Lower half of the shell of a small flying toy, whose propeller blows down through it. Heights are from the toy's lowest point, angles from a flat of the rim.
- Meets an eight-sided upper shell, 74 mm across flats, at 16 mm. On radius 37.6 mm that shell has 1.1 mm screw pilots at 22.5° and every 90°, and radial slots 1.54 × 1.74 mm, 4.2 mm deep, at 67.5° and every 90°.
- Carries a 3 × 6 × 2.5 mm bearing, lower face at 2.6 mm, inner ring 3.9 mm outside.
- A 30 mm cap turns on it: skirt up to 4.5 mm, hub (7.8 mm across) to 5.5 mm, spokes to 3.2 mm.
- Propeller: radius 32 mm, hub underside at 11.4 mm, blades above 12 mm.
- A 26 mm guard disc lies inside, with four 2.6 mm pins on radius 7.7 mm at 22.5° and every 90°.
- 10 N upward at the bearing; knocks on the rim.
- 1 g mm of balance toward 180°, low down.
- Metallic red, light, 200,000 a year.

The part must let air through yet carry 10 N from its centre to its rim. I mould it in PP, which is light and bends in a knock; it is primed, metallised and lacquered.

The walls slope, so core and cavity meet in the windows and the tool needs no slides. The floor is an open lattice. A bare bar of 1.1 × 0.9 mm would see about 80 MPa, so each of the eight spokes carries a 0.8 mm rib, up to 4.4 mm deep, running unbroken from the pivot up the wall. Inside the cap a hoop ties the ribs together.

The pivot post is moulded at 2.94 mm; 0.02 mm of lacquer brings it to 2.98 mm for the bearing. It ends 0.2 mm inside the ring, so the screw clamps the ring.

Four corners have counterbored screw bosses and the other four have 1.4 mm pegs for the slots. A rib of 1 × 20 × 1.8 mm at the floor's edge, 0.033 g at 29.7 mm, gives the balance.

The part in CadQuery (millimetres):

```python
"""Lower cage."""

import math
import cadquery as cq

SIDES = 8
SIDE_ANGLE = 360 / SIDES
CORNER_ANGLE = SIDE_ANGLE / 2
SEAM_Z = 16  # the cage halves meet here
RIM = 37  # axis to the flats of the rim
BOSS_CIRCLE = 37.6
BOSS_D = 3.2
SCREW_BOSS_D = 4.3
LOWER_BOSS_Z = 10.8
SCREW_BOSS_DRAFT = 0.7
COUNTERBORE = (2.9, 15.2)  # diameter, height of its floor
PEG_BOSS_DRAFT = 5  # core and cavity shut on its cone, under the boss
PEG = (1.4, 2)  # diameter, height
PEG_PLAY = 0.1
FLOOR_Z = 5.8
BOWL_WALL = 0.9
PANEL_ROWS = [(FLOOR_Z, 30.3), (8.6, 36.3), (SEAM_Z, RIM)]  # the four solid faces
OPEN_ROWS = [(FLOOR_Z, 30.3), (8.6, 34.6), (14.9, RIM - 0.05), (SEAM_Z, RIM)]  # the four open faces
FACET_ROWS = [(FLOOR_Z, 32.9), (SEAM_Z, 40.4)]  # the eight facets under the corners
CORNER_WINDOW = [(35.4, 5.2), (36, 14.5), (29.4, 17.6), (24.8, 19.1), (24.4, 18.6), (30.4, 12.5)]
PANEL_WINDOW = [(30.4, -10.1), (35.3, -3), (35.3, 3), (30.4, 10.1)]
OPEN_WINDOW = [(38, 0.5), (38, 13.4), (36.1, 13.4), (34.1, 7.8), (30.8, 0.5)]
WINDOW_TOP_Z = 14.8
WINDOW_DRAFT = 1
FLOOR_OPENING = 29.2
FLOOR_RINGS = [(17.4, 18.6), (23.8, 24.8)]
SPOKE_W = 1.1
FLOOR_RIB_W = 0.8  # a rib runs on each spoke, unbroken from the pivot to the wall, and carries the 10 N at the bearing
FLOOR_RIB = [(4.6, 7.8), (14.5, 9.2), (24, 7.8), (30, 8), (33.4, 9.8), (35.5, 14.8), (RIM, 14.8)]  # its upper edge: radius, height; deeper than the other bars
FLOOR_RIB_DRAFT = 0.6
ARM_RIB = [(4.4, 3.9), (12.2, 4.5), (13.2, FLOOR_Z)]  # its lower edge, inside the cap
ARM_HOOP = 1.1  # width of the ring that ties the ribs together under the floor
FLOOR_HUB_R = 10
FLOOR_PAD_R = FLOOR_RIB[0][0]  # thickens the floor behind the pivot
BALANCE_RIB = (1, 20, 1.8)  # on the floor's edge at 180°, so that the toy spins about its axis: thick, long, high
STAKES = 4
STAKE_CIRCLE = 7.7  # leaves the staking tip room between the ribs and their ring
STAKE = (2.6, 1.2)  # a hollow pin of the guard disc: outside, bore
CAP_R = 15
BEARING = (3, 6, 2.5)  # MR63ZZ: bore, outside, width
BEARING_DEPTH = 2.6  # from the cap's face to the bearing
POST_PLAY = 0.02  # in the inner ring
LACQUER = 0.02  # on the red pieces
SHOULDER_D = 3.9  # bears on the inner ring only
PIVOT_PLAY = 0.2  # the post ends this far inside the bearing, so that the screw clamps the ring
PILOT = 1.1
PILOT_DRAFT = 0.02  # on the radius at each end
CLEARANCE = 1.6
PIVOT_SCREW_L = 3


def tan(angle):
    return math.tan(math.radians(angle))


def level(z):
    return cq.Workplane("XY", origin=(0, 0, z))


def around(part, count, start=0):
    """Copies of a part, evenly turned about z from the angle start."""
    copies = part.rotate((0, 0, 0), (0, 0, 1), start)
    for index in range(1, count):
        copies = copies.union(part.rotate((0, 0, 0), (0, 0, 1), start + index * 360 / count))
    return copies


def frustum(rows, sides, facing=0):
    """A solid of flat faces that follow rows of (height, distance from the axis); one of them looks along the angle facing."""
    outline = [(r, z) for z, r in rows] + [(-r, z) for z, r in reversed(rows)]
    slab = cq.Workplane("XZ").polyline(outline).close().extrude(2 * RIM, both=True)
    stack = slab.rotate((0, 0, 0), (0, 0, 1), facing)
    for pair in range(1, sides // 2):
        stack = stack.intersect(slab.rotate((0, 0, 0), (0, 0, 1), facing + pair * 360 / sides))
    return stack


def revolved(points):
    """A profile of (radius, height) turned about z."""
    return cq.Workplane("XZ").polyline(points).close().revolve(360, (0, 0), (0, 1))


def bowl_skin(above=0):
    """The outside of the lower cage; with above, it runs on past the seam."""
    def run_on(rows):
        (z0, r0), (z1, r1) = rows[-2:]
        return [*rows[:-1], (z1 + above, r1 + above * (r1 - r0) / (z1 - z0))]

    return (
        frustum(run_on(PANEL_ROWS), 4)
        .intersect(frustum(run_on(OPEN_ROWS), 4, SIDE_ANGLE))
        .intersect(frustum(run_on(FACET_ROWS), SIDES, CORNER_ANGLE))
    )


def bowl():
    """The bare wall and floor, open at the seam."""
    closed = bowl_skin(3).solids().shell(-BOWL_WALL, kind="intersection")
    return closed.cut(level(SEAM_Z).rect(4 * RIM, 4 * RIM).extrude(10))


def corner_bosses(angle, diameter, draft):
    """Four bosses inside every other corner of the lower cage."""
    root = diameter / 2 + (SEAM_Z - LOWER_BOSS_Z) * tan(draft)
    boss = revolved([(0, LOWER_BOSS_Z), (root, LOWER_BOSS_Z), (diameter / 2, SEAM_Z), (0, SEAM_Z)])
    return around(boss.translate((BOSS_CIRCLE, 0, 0)), SIDES // 2, angle).intersect(bowl_skin())


def bowl_windows():
    """The windows in the bowl's wall, as the mould's steel stands in them."""
    windows = cq.Workplane("XY")
    for outline, facing in ((CORNER_WINDOW, 0), (PANEL_WINDOW, 0), (OPEN_WINDOW, SIDE_ANGLE)):
        window = level(FLOOR_Z).polyline(outline).close().extrude(WINDOW_TOP_Z - FLOOR_Z, taper=WINDOW_DRAFT)
        if outline is not PANEL_WINDOW:
            window = window.union(window.mirror("XZ"))
        windows = windows.add(around(window, SIDES // 2, facing).solids())
    return windows.combine()


def pivot_post():
    """A shoulder and a seat for the bearing's inner ring; the lacquer fills the seat up to size."""
    seat = (BEARING[0] - POST_PLAY) / 2 - LACQUER
    shoulder, end = BEARING_DEPTH + BEARING[2], BEARING_DEPTH + PIVOT_PLAY
    return revolved([(0, FLOOR_Z), (SHOULDER_D / 2, FLOOR_Z), (SHOULDER_D / 2, shoulder), (seat, shoulder), (seat, end + 0.3), (seat - 0.15, end), (0, end)])


def floor_rib():
    """Deep near the pivot, where the load at the bearing bends the floor most; it crosses the panel's window and runs up the wall."""
    (_, top), (end, _), (start, low) = FLOOR_RIB[0], FLOOR_RIB[-1], ARM_RIB[0]
    half, widest = FLOOR_RIB_W / 2, FLOOR_Z + BOWL_WALL / 2
    side = [
        (FLOOR_PAD_R - 0.1, top),
        *FLOOR_RIB,
        (end, FLOOR_Z),
        *reversed(ARM_RIB[1:]),
        (start + ARM_HOOP / 2, low),
        (start + ARM_HOOP / 2, widest),
        (FLOOR_PAD_R - 0.1, widest),
    ]
    flank = [
        (half - widest * tan(FLOOR_RIB_DRAFT), 0),
        (half, widest),
        (half - (SEAM_Z - widest) * tan(FLOOR_RIB_DRAFT), SEAM_Z),
    ]
    section = flank + [(-y, z) for y, z in reversed(flank)]
    rib = cq.Workplane("XZ").polyline(side).close().extrude(FLOOR_RIB_W, both=True)
    return rib.intersect(cq.Workplane("YZ").polyline(section).close().extrude(RIM))


def floor_ribs():
    start, low = ARM_RIB[0]
    hoop = revolved([(start, FLOOR_Z + 0.1), (start + 0.04, low), (start + ARM_HOOP - 0.04, low), (start + ARM_HOOP, FLOOR_Z + 0.1)])
    room = bowl_skin().union(level(0).circle(CAP_R).extrude(FLOOR_Z + 0.1))
    return hoop.union(around(floor_rib(), SIDES)).intersect(room)


def floor_openings():
    """What is cut from the floor between its rings, spokes and hub, and for the stakes."""
    floor = level(FLOOR_Z)
    spoke_l = FLOOR_OPENING + 0.5
    lattice = around(floor.moveTo(spoke_l / 2, 0).rect(spoke_l, SPOKE_W).extrude(BOWL_WALL), SIDES)
    for ring_in, ring_out in FLOOR_RINGS:
        lattice = lattice.union(floor.circle(ring_out).circle(ring_in).extrude(BOWL_WALL))
    lattice = lattice.union(floor.circle(FLOOR_HUB_R).extrude(BOWL_WALL))
    lattice = lattice.cut(
        floor.polarArray(STAKE_CIRCLE, CORNER_ANGLE, 360, STAKES)
        .circle((STAKE[0] + 2 * PEG_PLAY) / 2)
        .extrude(BOWL_WALL)
    )
    return floor.polygon(SIDES, 2 * FLOOR_OPENING, circumscribed=True).extrude(BOWL_WALL).cut(lattice)


def make_lower_cage():
    floor_top = FLOOR_Z + BOWL_WALL
    cage = (
        bowl()
        .union(corner_bosses(-CORNER_ANGLE, BOSS_D, PEG_BOSS_DRAFT))
        .cut(bowl_windows())
        .cut(floor_openings())
        .union(corner_bosses(CORNER_ANGLE, SCREW_BOSS_D, SCREW_BOSS_DRAFT))
    )

    bore, bore_z = COUNTERBORE
    screw_hole = revolved([
        (0, FLOOR_Z + 2),
        (bore / 2 + 0.08, FLOOR_Z + 2),
        (bore / 2, bore_z),
        (CLEARANCE / 2, bore_z),
        (CLEARANCE / 2, SEAM_Z),
        (0, SEAM_Z),
    ])
    cage = cage.cut(around(screw_hole.translate((BOSS_CIRCLE, 0, 0)), SIDES // 2, CORNER_ANGLE))

    peg = revolved([(0, SEAM_Z), (PEG[0] / 2, SEAM_Z), (PEG[0] / 2, SEAM_Z + PEG[1] - 0.4), (PEG[0] / 2 - 0.25, SEAM_Z + PEG[1]), (0, SEAM_Z + PEG[1])])
    cage = cage.union(around(peg.translate((BOSS_CIRCLE, 0, 0)), SIDES // 2, -CORNER_ANGLE))

    cage = cage.union(level(floor_top).circle(FLOOR_PAD_R).extrude(FLOOR_RIB[0][1] - floor_top))
    cage = cage.union(floor_ribs())
    thick, long, high = BALANCE_RIB
    cage = cage.union(
        cq.Workplane("XY")
        .box(thick, long, high, centered=(False, True, False))
        .translate((-FLOOR_OPENING - thick, 0, floor_top))
    )

    cage = cage.union(pivot_post())
    pilot_end = BEARING_DEPTH + PIVOT_SCREW_L + 0.6
    pilot = revolved([(0, BEARING_DEPTH), (PILOT / 2 + PILOT_DRAFT, BEARING_DEPTH), (PILOT / 2 - PILOT_DRAFT, pilot_end), (0, pilot_end)])
    return cage.cut(pilot)


result = make_lower_cage()
```
